This is the shaft of a 1.8 kW servo motor: 28.7 N m peak, 3,000 r/min, 1,176 N radial at its tip and 490 N thrust either way. Positions are from the flange face, plus to the rear.

- Customer's end: 35 mm, +0.01/0, from -79 to -3; keyway 10 wide, 5 deep, 60 long; M12 in the end.
- Lip seal for 45 mm, lip near +3.
- Front bearing 45 x 19 at 12 to 31, which takes the thrust; a 1.75 mm snap ring holds its front.
- Rotor core and end plates at 37 to 93, bore 50 ± 0.04, pressed on hot from the rear, with a key tab 5.8 wide and 2.5 high.
- Rear bearing 30 x 16 at 97 to 113.
- Encoder: 1:10 taper, 10 mm at 119, ending at 133, with an M4 screw in the end. A finger 5.55 mm off the axis sets its angle, at 117 to 119.

We make 12,000 a year.

Every seat must run true to the others, so the shaft is turned from C45 bar and all seats are ground between centres. The seal's track, 44.97 mm, is hardened against the lip's wear.

Diameters fall away from a 54 mm collar at 31 to 37. The front bearing comes on from the tip, and the core and rear bearing from the other end. The collar stops both the front bearing and the core, and with the snap ring it carries thrust both ways.

The highest bending stress is at the 35 mm shoulder: 1,176 x 76 / 4,209 = 21 MPa. A 1 mm fillet softens the notch there.

The core's seat is 50.06 mm, so even the widest bore still grips. A 6 mm keyway, 3 deep, sets the core's angle. Both bearing journals are 0.01 mm over size. Behind them a 15 mm neck has a flat 5.5 mm off the axis, which leaves the encoder's finger 0.05 mm of play.

The model, in CadQuery:

```python
"""Shaft. Z = 0 is the flange face."""

import math
import cadquery as cq

lead_in = 0.5
bearing_grip = 0.01  # k5 journals
coarse_pitch = {2: 0.4, 2.5: 0.45, 3: 0.5, 4: 0.7, 5: 0.8, 8: 1.25, 12: 1.75}
flange_t = 18
frame_at, frame_l = flange_t, 95
rear_at = frame_at + frame_l
shaft_d = 35
tip_at = -79
shoulder_at = -3
shoulder_r = 1
key_w, key_depth, key_l, tip_thread, tip_centre_d = 10, 5, 60, 25, 13.5  # JIS B 1301 keyway, N9, for a 10 x 8 key
front_bearing = (45, 85, 19, 57.5, 75)
front_bearing_at = 12
rear_bearing, rear_bearing_at, rear_step_d = (30, 62, 16, 40.5, 54), 97, 37  # 6206-2RS C3
track_d, clip_groove_d, clip_t, clip_play = 44.97, 42.5, 1.75, 0.1  # DIN 471 ring
collar_d, core_seat_d, core_grip, tab_w, tab_depth = 54, 50, 0.06, 6, 3
neck_d = 15
neck_l = 6
neck_flat_up = 5.5
flat_l = 3
cone_d, cone_l, cone_taper, cone_thread, cone_centre_d = 10, 14, 1 / 10, 10, 5  # the encoder's taper, with an M4 centre screw
cone_at = rear_at + neck_l
stack_at = 40
sheet_t = 0.5
sheets = 100
stack_l = sheets * sheet_t  # packs are stacked to height, within half a sheet
balance_t = 3


def slope(angle, length):
    return length * math.tan(math.radians(angle))


def turned(points):
    """Revolves a half section of (r, z) about Z."""
    return cq.Workplane("XZ").polyline(points).close().revolve(360, (0, 0), (0, 1))


def drill_depth(m, thread):
    return thread + 1.6 * coarse_pitch[m]


def tapped(m, face, thread, way=1):
    """A blind tapped hole that goes in at z = face, along +Z or -Z."""
    core, deep = (m - coarse_pitch[m]) / 2, drill_depth(m, thread)
    return [(r, face + way * z) for r, z in ((m / 2, 0), (m / 2, thread), (core, thread), (core, deep), (0, deep + slope(20, core)))]


core_from, core_to = stack_at - balance_t, stack_at + stack_l + balance_t
clip_at, tail_at = front_bearing_at - clip_t, cone_at + cone_l
shaft_steps = [(shaft_d, tip_at, shoulder_at), (track_d, shoulder_at, clip_at - clip_play), (clip_groove_d, clip_at - clip_play, front_bearing_at),
               (front_bearing[0] + bearing_grip, front_bearing_at, front_bearing_at + front_bearing[2]), (collar_d, front_bearing_at + front_bearing[2], core_from),
               (core_seat_d + core_grip, core_from, core_to + 1), (rear_step_d, core_to + 1, rear_bearing_at), (rear_bearing[0] + bearing_grip, rear_bearing_at, rear_at),
               (neck_d, rear_at, cone_at)]  # diameter, from, to


def cone(z):
    """The point of the encoder's taper at z."""
    return ((cone_d - cone_taper * (z - cone_at)) / 2, z)


def rim(part, d, z):
    return [e for e in part.edges("%CIRCLE").vals() if abs(e.radius() - d / 2) < 0.001 and abs(e.Center().z - z) < 0.001]


p = turned([(0, tip_at), *[(d / 2, z) for d, *ends in shaft_steps for z in ends], cone(cone_at), cone(tail_at - lead_in), (cone(tail_at)[0] - lead_in, tail_at), (0, tail_at)])
p = p.newObject(rim(p, shaft_d, shoulder_at)).fillet(shoulder_r)
p = p.newObject(
    [e for d, z, _ in shaft_steps[:2] for e in rim(p, d, z)] + [e for d, _, z in (shaft_steps[5], *shaft_steps[7:]) for e in rim(p, d, z)]
).chamfer(lead_in)

p = p.cut(turned([(0, tip_at), (tip_centre_d / 2, tip_at), (6, tip_at + slope(60, tip_centre_d / 2 - 6)), *tapped(12, tip_at, tip_thread)[1:]]))
p = p.cut(turned([(0, tail_at), (cone_centre_d / 2, tail_at), (2, tail_at - slope(60, cone_centre_d / 2 - 2)), *tapped(4, tail_at, cone_thread, -1)[1:]]))

for wide, up, end, long in ((key_w, shaft_d / 2 - key_depth, tip_at, key_l), (tab_w, core_seat_d / 2 - tab_depth, core_to + 1, core_to - core_from + 0.5)):
    keyway = cq.Workplane(cq.Plane(origin=(0, up, end), xDir=(0, 0, 1), normal=(0, 1, 0)))
    p = p.cut(keyway.slot2D(2 * long, wide).extrude(key_depth))

p = p.cut(cq.Workplane("XY").box(neck_d, neck_d, flat_l, centered=(True, False, False)).translate((0, neck_flat_up, cone_at - flat_l)))

result = p
```
